This middle housing of an electric press holds the motor's stator and passes up to 10 kN of pull between its neighbours. From its rear face and the axis, the front face is at 266 mm. The steel stator, 92.12 mm across, lies from 40 to 160, reacts 12 N m and warms by 60 K. At each end a 91.95 mm spigot enters by 5 mm, with a 1.5 mm O-ring round it, four M5 screws at (±27.5, ±44.5) and a 4 mm dowel at (-44, 26). Four M8 screws with 13 mm heads, on a 115 mm circle at 45 degrees, enter the part ahead and are tightened from behind, alongside this housing. The flat at x = 50 carries an amplifier on M3 screws at 252, ±26, and cable clips on M4 screws at 55 and 165, both at -26.5. Yearly need: 400.

The outline is the same along all 266 mm, so I extrude it in 6063-T6 and machine only bore, ends and holes. It is a 100 mm square with recessed corners. The recesses clear the M8 heads and the long key, and leave about 4 mm of wall there, the same as at the flats.

The extruded bore is 89 mm. Opening it to 92 mm from the rear, as far as 160, leaves a 1.5 mm shoulder that locates the stator. The 0.12 mm of interference is closed by warming the body; about half remains when both are 60 K hotter, and a 4 mm pin through the underside stops any turning. Both ends have O-ring seats 1.2 mm deep, which squeeze the cord by 20%. The least section, there, is about 1,600 mm2, so 10 kN gives 6 MPa. The M5 threads are 13.5 mm deep because they pull in aluminium.

CAD program (build123d, mm):

```python
"""Motor body."""

import math
from build123d import *

EDGE = 0.5  # usual chamfer and lead-in
PITCH = {2.5: 0.45, 3: 0.5, 4: 0.7, 5: 0.8, 6: 1, 8: 1.25}


def corners(x, y):
    return [(x, y), (-x, y), (-x, -y), (x, -y)]


SQUARE = 100
FLAT = 66  # between the corner recesses
RECESS_R = 8.5
RIM_R = 1
BODY_L = 266
FLANGE_T = 14
BORE = 92  # stator seat and all spigots
EXTRUDED_BORE = 89
SPIGOT_L = 5
SEAL_W, SEAL_DEEP, SEAL_EDGE = 1.9, 1.2, 0.3  # O-ring seats: 20% squeeze
SEAL_D = BORE + 2 * SEAL_W
TIE_SCREWS = corners(27.5, 44.5)  # M5
TIE_TAP = 13.5
DOWEL_AT = (-44, 26)
DOWEL_D = 4
DOWEL_DEEP = 7
STATOR_PIN_DEEP = 8.5
M3_TAP = 7.5
STACK_L = 120
STACK_Z = 40
BOX_X = -28
BOX_SCREWS = [(0, 26), (0, -26)]  # M3
CLIP_X = (-225, -115)
CLIP_Y = -17
CLIP_SPAN = 9.5
CLIP_TAP = 7
X_FLANGE = -FLANGE_T
X_BODY = X_FLANGE - BODY_L
BODY_INSIDE = [(SEAL_D, 0, SEAL_DEEP, 0), (BORE, SEAL_DEEP, STACK_Z + STACK_L, SEAL_EDGE), (EXTRUDED_BORE, STACK_Z + STACK_L, BODY_L - SPIGOT_L - 2, 0),
               (BORE, BODY_L - SPIGOT_L - 2, BODY_L - SEAL_DEEP, SEAL_EDGE), (SEAL_D, BODY_L - SEAL_DEEP, BODY_L, 0)]


def contour(steps, inside=False):
    """The (diameter, z) corners of a stepped shaft or bore, with a chamfer on each corner that stands out."""
    way, points = 1 if inside else -1, []
    for k, (d, start, end, *given) in enumerate(steps):
        rear, front = given[0] if given and isinstance(given[0], tuple) else (given or [EDGE]) * 2
        rear *= k == 0 or way * (steps[k - 1][0] - d) > 0
        front *= k == len(steps) - 1 or way * (steps[k + 1][0] - d) > 0
        points += [(d + 2 * way * rear, start), (d, start + rear)] if rear else [(d, start)]
        points += [(d, end - front), (d + 2 * way * front, end)] if front else [(d, end)]
    return points


def half(points, to_axis=True):
    """Half of a round shape's section, on the XZ plane, from its (diameter, z) corners."""
    points = [(0, points[0][1]), *points, (0, points[-1][1])] if to_axis else points
    return Plane.XZ * Face(Wire.make_polygon([(d / 2, z) for d, z in points]))


def bore(steps):
    return half(contour(steps, inside=True))


def drill_depth(d, depth):
    """How deep a blind hole is drilled for that depth of thread."""
    return depth + 2.5 * PITCH[d]


def drilled(d, depth):
    """A blind hole with the point of a carbide drill, going down from z = 0."""
    with BuildPart(mode=Mode.PRIVATE) as hole:
        revolve(half([(d, 0), (d, -depth), (0.01, -depth - d / 2 / math.tan(math.radians(70)))]), Axis.Z)
    return hole.part


def tapped(d, depth):
    """A blind tapped hole going down from z = 0: the thread at its major diameter, and the tap drill beyond it."""
    core, deep = d - PITCH[d], drill_depth(d, depth)
    with BuildPart(mode=Mode.PRIVATE) as hole:
        revolve(half([(d, 0), (d, -depth), (core, -depth), (core, -deep), (0.01, -deep - core / 2 / math.tan(math.radians(70)))]), Axis.Z)
    return hole.part


def front_face(z, spots):
    return [Location((x, y, z)) for x, y in spots]


def rear_face(z, spots):
    return [Location((x, y, z), (180, 0, 0)) for x, y in spots]


def side_face(x, spots):
    """Places (z, y) on a face that looks toward +x (x > 0) or -x (x < 0)."""
    return [Location((x, y, z), (0, math.copysign(90, x), 0)) for z, y in spots]


def radial(radius, z, angles):
    return [Rot(0, 0, a) * Location((radius, 0, z), (0, 90, 0)) for a in angles]


def motor_section():
    with BuildSketch(mode=Mode.PRIVATE) as section:
        Rectangle(SQUARE, FLAT)
        Rectangle(FLAT, SQUARE)
        fillet(section.vertices().sort_by_distance((0, 0, 0))[:4], RECESS_R)
        fillet([v for v in section.vertices() if max(abs(v.X), abs(v.Y)) > SQUARE / 2 - 0.01], RIM_R)
    return section.sketch


BOX_HOLES = [(BOX_X - X_BODY, y) for _, y in BOX_SCREWS]
CLIP_HOLES = [(x - X_BODY, CLIP_Y - CLIP_SPAN) for x in CLIP_X]

with BuildPart() as body:
    extrude(motor_section(), amount=BODY_L)
    revolve(bore(BODY_INSIDE), Axis.Z, mode=Mode.SUBTRACT)
    with Locations(*rear_face(0, TIE_SCREWS), *front_face(BODY_L, TIE_SCREWS)):
        add(tapped(5, TIE_TAP), mode=Mode.SUBTRACT)
    with Locations(*rear_face(0, [DOWEL_AT]), *front_face(BODY_L, [DOWEL_AT])):
        add(drilled(DOWEL_D, DOWEL_DEEP), mode=Mode.SUBTRACT)
    with Locations(*side_face(SQUARE / 2, BOX_HOLES)):
        add(tapped(3, M3_TAP), mode=Mode.SUBTRACT)
    with Locations(*side_face(SQUARE / 2, CLIP_HOLES)):
        add(tapped(4, CLIP_TAP), mode=Mode.SUBTRACT)
    with Locations(*radial(SQUARE / 2, STACK_Z + STACK_L / 2, [-90])):  # reamed with the stator in place
        Hole(DOWEL_D / 2, STATOR_PIN_DEEP)

result = body.part
```
